Four legs carry a 36 kg drone, each leaning 20 degrees outward. Distances run up the leg from the axis of the ground skid.

- The lower fitting has a 20.2 mm seat with its bottom at 14.5 mm and an M3 cross bolt at 27 mm, square to the skid.
- The upper fitting has a 20.2 mm seat with its bottom at 492.3 mm and an M3 cross bolt at 474.3 mm, parallel to the skid.
- A clamp for the battery tray is cross-bolted with M3 at 342.1 mm, also parallel to the skid.
- Moulded collars with 20.2 mm bores slide on from the top.
- One leg in four holds a compass stick, 15.5 mm in diameter, from 20 to 80 mm, with its lead running up to the hub. The bolt at 27 mm passes through a 3.2 mm hole in the stick.
- At rest each leg carries 87 N. A landing at 1 m/s on a slippery floor must not bend it for good, and the hub should be spared the shock.
- 4,000 a year, outdoors.

The leg is the landing spring: it leans, so the load bends it outward and it gives. Plain aluminium tube, sawn to 477.8 mm, drilled and anodised, does this cheaply. I chose 7075-T6 for it, as the commoner 6061-T6 is too weak. 7075-T6 costs more. It also corrodes sooner outdoors, so the tube is anodised only after drilling.

The fittings set 20 mm outside. A 2 mm wall leaves a 16 mm bore, which just takes the 15.5 mm compass. At rest the bending at the top is at most 87 N x 172 mm = 15 N m, or 32 MPa. A 1 m/s landing gives each leg 9 kg x (1 m/s)² / 2 = 4.5 J to take up. If the leg takes it alone, that means about 290 MPa while the rotors still hold the weight, and 320 MPa once they have stopped. A leg of 6061-T6, which is slightly less stiff, would see 280 and 315 MPa, but that alloy is guaranteed to yield no lower than 240 MPa, so it would miss the landing by 40 to 75 MPa. 7075-T6 yields above 400 MPa, so the leg springs back, with at least 80 MPa in hand. Skids and fittings also give a little, by an amount I don't know, so this still needs a drop test.

With stresses so high, the holes must keep out of the stressed fibres. The two upper cross holes run along the skid, where outward bending does not stress the wall. The lowest runs the other way, close to the foot, where a slippery floor leaves little bending. All three are 3.2 mm, a close fit for M3.

CAD program (CadQuery, mm):

```python
"""Leg, of 7075-T6 tube. z runs up the tube from its lower end, which lies 14.5 mm above the skid's axis; x points outboard and y along the skid."""

import math
import cadquery as cq

ARM_Z = 525
SNUG_M3 = 3.2
FLOOR_Z = -38
LEG_D = 20
LEG_LEAN = 20
LEG_WALL = 2
CAP_D = 30
LEG_TOP = (ARM_Z + FLOOR_Z - CAP_D / 2) / math.cos(math.radians(LEG_LEAN))
LEG_START, LEG_SHORT = 14.5, 10
TEE_BOLT_Z = 27
LEG_SOCKET_BOLT = 28
COLLAR_D = 26
TRAY_Z = -189
TRAY_T = 4  # thickness of the battery tray


def sin(angle):
    return math.sin(math.radians(angle))


def cos(angle):
    return math.cos(math.radians(angle))


LEG_L = LEG_TOP - LEG_SHORT - LEG_START
TRAY_CLAMP_Z = (ARM_Z + TRAY_Z - TRAY_T - CAP_D / 2 + COLLAR_D / 2 * sin(LEG_LEAN)) / cos(LEG_LEAN)
UPPER_BOLTS_Z = (TRAY_CLAMP_Z, LEG_TOP - LEG_SOCKET_BOLT)  # they lie along the skid, where a landing does not stress the leg

tee_bolt = (
    cq.Workplane("YZ")
    .center(0, TEE_BOLT_Z - LEG_START)
    .circle(SNUG_M3 / 2)
    .extrude(LEG_D / 2 + 1, both=True)
)
upper_bolts = (
    cq.Workplane("XZ")
    .pushPoints([(0, z - LEG_START) for z in UPPER_BOLTS_Z])
    .circle(SNUG_M3 / 2)
    .extrude(LEG_D / 2 + 1, both=True)
)

leg = (
    cq.Workplane("XY")
    .circle(LEG_D / 2)
    .circle(LEG_D / 2 - LEG_WALL)
    .extrude(LEG_L)
    .cut(tee_bolt)
    .cut(upper_bolts)
)

result = leg
```
